This is the front spindle of a milling motor. It joins collet, bearings, lock and armature, at up to 25,000 rpm. x is in mm, rearward from the clamping neck's front face.

- Collet: cone of 8 degrees a side, 12.4 diameter at x = -19, then a 10 diameter tail that ends at x = 0.
- Collet nut: M16 x 1, x = -20 to -7, tightened to 12 N m.
- Felt seal: 19.0 bore, x = 1.5 to 3.5, not to be touched.
- Two 6002 bearings: inner rings 15 bore, 20.4 outside, at x = 4.05 to 13.05 and 17.95 to 26.95.
- Lock disc: 14.988 bore, x = 26.95 to 33.5, pressed on; then two flats 12.5 apart, to x = 39. It holds the spanner's 12 N m.
- Armature shaft: M8 x 1 from x = 17 to 26, 8.99 pilot from 28.8 to 39, where its shoulder seats; tightened to 6 N m.
- Cutting force: 150 N sideways at x = -19.
- Quantity: 20,000 yearly.

Cutter, bearings and armature must share one axis, or the spindle shakes at 25,000 rpm. I make the holder in one piece from 42CrMo4, turn it, mill the flats and harden it. The journal is then ground, and collet cone and armature seat are ground true to it.

The journal is 15.008 mm, a light press in the bearings. The side force bends it most at the first bearing's centre: 150 x 27.5 / 331 = 12 MPa, so strength is ample.

An 18.8 mm shoulder stops the first bearing. It gives the ring a 1.9 mm high face and passes the felt with 0.1 mm to spare.

Behind the journal the diameter drops to 14.6 mm, so bearings and disc slide over it freely before they reach their press fit. Two flats there, 12.4 mm apart, take the lock's torque.

The front socket runs to x = 2, which leaves 2 mm behind the collet so that the cone seats first. At the rear, a 9 mm bore centres the armature and the M8 x 1 thread pulls it against the end face.

CAD program (FreeCAD, mm):

```python
"""Collet holder."""

import math
import FreeCAD as App
import Part
from FreeCAD import Vector

SEAT_FIT = 0.008
NUT_D = 22
THREAD_D, PITCH, RELIEF_W = 16, 1, 2
CONE_ANGLE = 8
THREAD_END, NECK_D, SHOULDER_D, SHOULDER_X = -6.2, 14.4, 18.8, 0.5
MOUTH, MOUTH_D, SOCKET_D, SOCKET_END = -19, 12.4, 10.2, 2
HOLDER_END, FLATS_D, HOLDER_AF, FLATS_X = 39, 14.6, 12.4, 33
PLUG_D = 9
PLUG_X = 28
PLUG_THREAD = 8
TAP_X = 14.5
PLUG_FLOOR = 12.5
FRONT_BEARING = (15, 20.4, 32, 9)
BEARING_X = 4
PRELOAD = 0.1
JOURNAL_D = FRONT_BEARING[0]
JOURNAL_X = BEARING_X + PRELOAD / 2


def turned(*points):
    """The solid of revolution about X with this outline of (x, radius)."""
    outline = [Vector(x, r, 0) for x, r in points]
    face = Part.Face(Part.makePolygon(outline + outline[:1]))
    return face.revolve(Vector(0, 0, 0), Vector(1, 0, 0), 360)


def ring(x, length, d, bore):
    return turned((x, bore / 2), (x + length, bore / 2), (x + length, d / 2), (x, d / 2))


def on_cone(d):
    return MOUTH + (MOUTH_D - d) / 2 / math.tan(math.radians(CONE_ANGLE)), d / 2


def drill_point(d):
    return d / 2 * math.tan(math.radians(20))


def holder_ends():
    """Nose and journal, each from its tip to the shoulder."""
    r, seat = THREAD_D / 2, (JOURNAL_D + SEAT_FIT) / 2
    return ([(MOUTH, r - 0.7), (MOUTH + 0.7, r), (SHOULDER_X, r)],
            [(HOLDER_END, FLATS_D / 2), (FLATS_X, FLATS_D / 2), (FLATS_X - 0.7, seat), (JOURNAL_X, seat)])


nose, journal = holder_ends()
pilot, core = PLUG_X - 1, PLUG_THREAD - PITCH
holder = turned(
    on_cone(MOUTH_D), *nose, (SHOULDER_X, SHOULDER_D / 2), (JOURNAL_X, SHOULDER_D / 2), *journal[::-1],
    (HOLDER_END, PLUG_D / 2), (pilot, PLUG_D / 2), (pilot - drill_point(PLUG_D - PLUG_THREAD), PLUG_THREAD / 2),
    (TAP_X, PLUG_THREAD / 2), (TAP_X, core / 2), (PLUG_FLOOR, core / 2), (PLUG_FLOOR - drill_point(core), 0),
    (SOCKET_END + drill_point(SOCKET_D), 0), (SOCKET_END, SOCKET_D / 2), on_cone(SOCKET_D))
holder = holder.cut(ring(THREAD_END, RELIEF_W, NUT_D, NECK_D))

# flats that drive the lock disc
flat_depth = (SHOULDER_D - HOLDER_AF) / 2
for z in (HOLDER_AF / 2, -SHOULDER_D / 2):
    holder = holder.cut(Part.makeBox(HOLDER_END - FLATS_X, NUT_D, flat_depth, Vector(FLATS_X, -NUT_D / 2, z)))

result = holder
Part.show(result)
```
